Two belt drives lie in the side of a robot's wrist, in an open casting. The cover for it is wanted. The datum is the front pulley's axis on the casting's joint face; the rear centre lies 278 mm behind it.

- The joint face is a band between radii 68 and 86 mm round both centres, joined by straight sides. It has a thin gasket.
- M6 threads lie on the 77 mm line: at 0 and ±48° in front, at ±35° round the back, and on both sides at 20, 100, 180 and 260 mm.
- Pulleys and tension roller stand up to 12 mm proud, within 60 mm of the centre line. Screw heads on the centre line, at 0, 190 and 291 mm back, reach 16.4 mm.
- A push-in plug for a 26 mm hole, on the centre line 130 mm back, lets a finger feel the belt.
- Cartons may knock against it. It rides on the arm.
- 600 a year.

The cover needs a thick rim for thirteen screws, a thin crown and rounded shoulders that cartons slide off. A casting gives all three in one piece. At 600 a year a sand pattern is enough, and A356 keeps the wrist light.

The outside follows the joint's oval and draws in to a flat crown 25 mm above the face. The hollow is 19 mm deep, which clears the 16.4 mm screw heads. This leaves 6 mm of metal in the crown, a sound wall for sand casting. The rim is about 18 mm wide at the joint, like its neighbour, and the screws sit in the middle of it.

It is cast rim up, and both the hollow and the outside taper, so the pattern draws without cores. Only the joint face, the screw seats and the holes are machined. The seats are cut down to 8 mm above the joint, so all screws have the same length. The 26 mm plug hole goes through the crown.

CAD program (build123d, mm):

```python
"""Belt cover. The front pulley's axis is the y axis, and x points to the front. The joint face lies at y = -112, and the crown beyond it toward -y."""

import math
from typing import NamedTuple
from build123d import *

X, Y, Z = Vector(1, 0, 0), Vector(0, 1, 0), Vector(0, 0, 1)
PITCH = {3: 0.5, 4: 0.7, 5: 0.8, 6: 1, 8: 1.25, 10: 1.5, 12: 1.75, 16: 2, 20: 2.5, 24: 3}
CLEAR = {3: 3.4, 4: 4.5, 5: 5.5, 6: 6.6, 8: 9, 10: 11, 12: 13.5, 16: 17.5, 24: 26}
CHAMFER_SLOPE, WINDOW_R = math.tan(math.radians(30)), 5  # the lead-in of a milled bore; the corners of a milled window


class Cut(NamedTuple):
    """A machined feature at each of its places, whose z points out of the metal.
    Holes (drill, tap, ream), chamfers and windows go down from the place; faces, bores, spigots, flats and keyseats have their floor there."""
    name: str
    kind: str
    places: list
    d: float
    depth: float
    span: float = 0  # the length of a flat, window or keyseat; the open diameter inside a face or bore; the rough one of a spigot; a fine pitch
    through: bool = False
    sink: float = 0  # the diameter of a countersink
    tip: float = 0.18  # the length of the drill's point over its diameter


def on(point, way, x=None):
    """The place at a point whose z runs along way."""
    return Location(Plane(origin=point, z_dir=way, x_dir=x or (Y if abs(Vector(way).X) > 0.9 else X)))


def ring(centre, circle, angles, start=0):
    """Places on a bolt circle: so many, evenly spaced, or at the angles given."""
    angles = [start + 360 * k / angles for k in range(angles)] if isinstance(angles, int) else angles
    return [centre * Pos(circle / 2 * math.cos(math.radians(a)), circle / 2 * math.sin(math.radians(a))) for a in angles]


def spots(centre, points):
    return [centre * Pos(*p) for p in points]


def up(places, by):
    return [p * Pos(0, 0, by) for p in places]


def under(places, by):
    """The same places, seen from the face that lies so far below."""
    return [p * Pos(0, 0, -by) * Rot(180, 0, 0) for p in places]


def outline(corners, radius=0):
    """A polygon with its corners rounded to that radius, or to their own third number."""
    with BuildSketch() as flat:
        Polygon(*[corner[:2] for corner in corners], align=None)
        for corner in corners:
            if size := (*corner, radius)[2]:
                fillet(flat.vertices().sort_by_distance(corner[:2])[0], size)
    return flat.sketch


def revolved(points, at=Pos(), radius=0):
    """A solid of revolution from (r, z) corners; radius rounds those that lie off the axis and have no third number."""
    with BuildPart() as solid:
        with BuildSketch(Plane.XZ):
            add(outline([p if p[0] else (*p, 0) for p in points], radius))
        revolve(axis=Axis.Z)
    return at * solid.part


def disc(d, z0, z1, at=Pos()):
    return at * Solid.make_cylinder(d / 2, z1 - z0, Plane.XY.offset(z0))


def block(x0, x1, y0, y1, z0, z1):
    return Solid.make_box(x1 - x0, y1 - y0, z1 - z0, Plane((x0, y0, z0)))


def oval(x0, r0, x1, r1):
    """Two circles on the x axis and the tangents between them."""
    s = (r0 - r1) / (x1 - x0)
    c = math.sqrt(1 - s * s)
    a, b, d, e = (x0 + r0 * s, -r0 * c), (x1 + r1 * s, -r1 * c), (x1 + r1 * s, r1 * c), (x0 + r0 * s, r0 * c)
    with BuildSketch() as flat:
        with BuildLine():
            Line(a, b)
            ThreePointArc(b, (x1 + r1, 0), d)
            Line(d, e)
            ThreePointArc(e, (x0 - r0, 0), a)
        make_face()
    return flat.sketch.face()


def cutter(cut):
    """The room that one feature takes."""
    r = cut.d / 2
    if cut.kind in ("face", "bore"):
        return disc(cut.d, 0, cut.depth)
    if cut.kind == "spigot":
        return disc(cut.span, 0, cut.depth).cut(disc(cut.d, 0, cut.depth))
    if cut.kind == "flat":
        return block(-cut.span / 2, cut.span / 2, -r, r, 0, cut.depth)
    if cut.kind == "keyseat":
        return Solid.extrude(oval(r - cut.span / 2, r, cut.span / 2 - r, r), Z * cut.depth)
    if cut.kind == "window":
        return Solid.extrude(outline([(-cut.span / 2, -r), (cut.span / 2, -r), (cut.span / 2, r), (-cut.span / 2, r)], WINDOW_R).face(), -Z * cut.depth)
    if cut.kind == "chamfer":
        return revolved([(0, -cut.depth - 1), (r - CHAMFER_SLOPE, -cut.depth - 1), (r + cut.depth * CHAMFER_SLOPE, 0), (0, 0)])
    if cut.sink:
        return revolved([(0, 0), (0, -cut.depth), (r, -cut.depth), (r, r - cut.sink / 2), (cut.sink / 2, 0)])
    if cut.through:
        return disc(cut.d, -cut.depth, 0)
    if cut.kind == "drill":
        return revolved([(0, 0), (0, -cut.depth - cut.tip * cut.d), (r, -cut.depth), (r, 0)])
    core, deep = pilot(cut)
    return revolved([(0, 0), (0, -deep - cut.tip * core), (core / 2, -deep), (core / 2, -cut.depth), (r, -cut.depth), (r, 0)])


def pilot(cut):
    """Diameter and depth of the drill that goes before a tap or reamer."""
    return (round(cut.d - PITCH[cut.d], 1), cut.depth + 2.5 * PITCH[cut.d]) if cut.kind == "tap" else (cut.d - 0.3, cut.depth + 1.5)


def machine(cuts):
    """Takes the features out of the part that is being built."""
    if cuts:
        add([place * room for cut in cuts for room in [cutter(cut)] for place in cut.places], mode=Mode.SUBTRACT)


def layered(rows):
    """A smooth body along y through ovals (y, rear x, rear radius, front radius); the front circle lies on the y axis."""
    return Solid.make_loft([(on((0, y, 0), Y) * oval(x, rear, 0, front)).outer_wire() for y, x, rear, front in rows])


COVER_Y = -112
BELT_REAR = -278
COVER = [(COVER_Y + 3, BELT_REAR, 86.5, 86.5), (-121, BELT_REAR, 84, 84), (-131, BELT_REAR, 72, 72), (-137, BELT_REAR, 48, 48)]
COVER_ROOM = [(COVER_Y + 5, BELT_REAR, 69, 69), (-121, BELT_REAR, 64, 64), (-131, BELT_REAR, 44, 44)]
COVER_FACE = on((0, COVER_Y, 0), -Y)
COVER_SCREWS = ring(COVER_FACE, 154, (-48, 0, 48)) + spots(COVER_FACE, [(-20 - 80 * k, z) for k in range(4) for z in (-77, 77)]) + ring(COVER_FACE * Pos(BELT_REAR, 0), 154, (145, 215))
COVER_PLUG, PLUG_HOLE = on((-130, COVER[-1][0], 0), -Y), 26  # the outer belt's tension is felt through it
COVER_CUTS = [Cut("joint face", "flat", under([COVER_FACE * Pos(BELT_REAR / 2, 0)], 0), 184, 3, 184 - BELT_REAR),
              Cut("screw seats", "face", up(COVER_SCREWS, 8), 16, 16), Cut("screws", "drill", up(COVER_SCREWS, 8), CLEAR[6], 8, through=True),
              Cut("plug", "drill", [COVER_PLUG], PLUG_HOLE, 8, through=True)]
outside = layered(COVER)
rooms = [layered(COVER_ROOM)]
cuts = COVER_CUTS

with BuildPart() as piece:
    add(outside, clean=False)
    for room in rooms:
        add(room, mode=Mode.SUBTRACT, clean=False)
    machine(cuts)

result = piece.part
```
